Pneumatic valves, ejectors and a regulator on top of a robot's gripper need shade from the overhead sun and a roof against rain. They cover about 400 × 250 mm of their plate and stand up to 168 mm high. The roof rests on two 15 mm posts, 260 mm apart, 8 mm off the plate's middle line and 230 mm tall, each with an M6 thread in its top; the gripper swings about outdoors, people reach in to service the valves, and 40 roofs are needed a year.

A light roof on two posts must not flap or cut hands. I laser-cut it from 2 mm 5052 aluminium, which bends well without cracking, and fold a lip down along each long edge.

The lips are 28 mm high over all. They stiffen the sheet along its 530 mm length and let rain drip off at the sides. Their lower edges lie 204 mm above the plate, so 36 mm stays open over the tallest unit.

The length covers the valves with over 50 mm to spare at each end. The width is 280 mm over all, so that the lips hang 13 mm outside the valves. A roof of 222 mm would leave a strip of up to 14 mm along each side of the valves unshaded at noon and open to rain. Worse, its lips would hang over the valves' outer edges and drip the roof's water onto them.

Two 6.6 mm holes take the posts' screws, 8 mm off the middle line. The outer edges are broken 0.5 mm, and powder coating protects the sheet. The lips' four lower corners are rounded 10 mm in the laser cut, since square ones can gash a hand.

CAD program (CadQuery, mm):

```python
"""Sun shield. y points up from the posts' tops, 230 above the plate; z runs along the shield, and x = 0 is the plate's middle line."""

import cadquery as cq

EDGE_BREAK = 0.5  # the chamfer on cut edges that a hand meets
CLEAR = {3: 3.4, 4: 4.5, 5: 5.5, 6: 6.6, 8: 9, 10: 11, 12: 13.5, 16: 17.5, 24: 26}
SHIELD_POSTS = [(-130, 8), (130, 8)]
SHIELD_L = 530
SHIELD_W = 278  # between the lips' middles; they hang outside the valves, so that the roof doesn't drip on them
SHIELD_LIP = 26
SHIELD_CORNER = 10  # the lips' lower corners, where hands reach in
THICKNESS = 2
RADIUS = 2.5  # inside the bends

# The folded sheet, with true inner and outer bend radii
inside = (
    cq.Workplane("XY", origin=(0, -SHIELD_LIP, 0))
    .box(SHIELD_W - THICKNESS, SHIELD_LIP, SHIELD_L, centered=(True, False, True))
    .edges("|Z and >Y")
    .fillet(RADIUS)
)
piece = (
    cq.Workplane("XY", origin=(0, -SHIELD_LIP, 0))
    .box(SHIELD_W + THICKNESS, SHIELD_LIP + THICKNESS, SHIELD_L, centered=(True, False, True))
    .edges("|Z and >Y")
    .fillet(RADIUS + THICKNESS)
    .cut(inside)
)

piece = piece.edges("|X and <Y").fillet(SHIELD_CORNER)

# the chamfer runs on round the corners and along the lips; the short edges left out only mark where the rounding begins
piece = (
    piece.faces("<Z or >Z")
    .edges()
    .filter(lambda e: e.Length() > 1.5 * THICKNESS)
    .chamfer(EDGE_BREAK)
)

# post screws
screws = (
    cq.Workplane("XZ")
    .pushPoints([(y, x) for x, y in SHIELD_POSTS])
    .circle(CLEAR[6] / 2)
    .extrude(2 * THICKNESS, both=True)
)

result = piece.cut(screws)
```
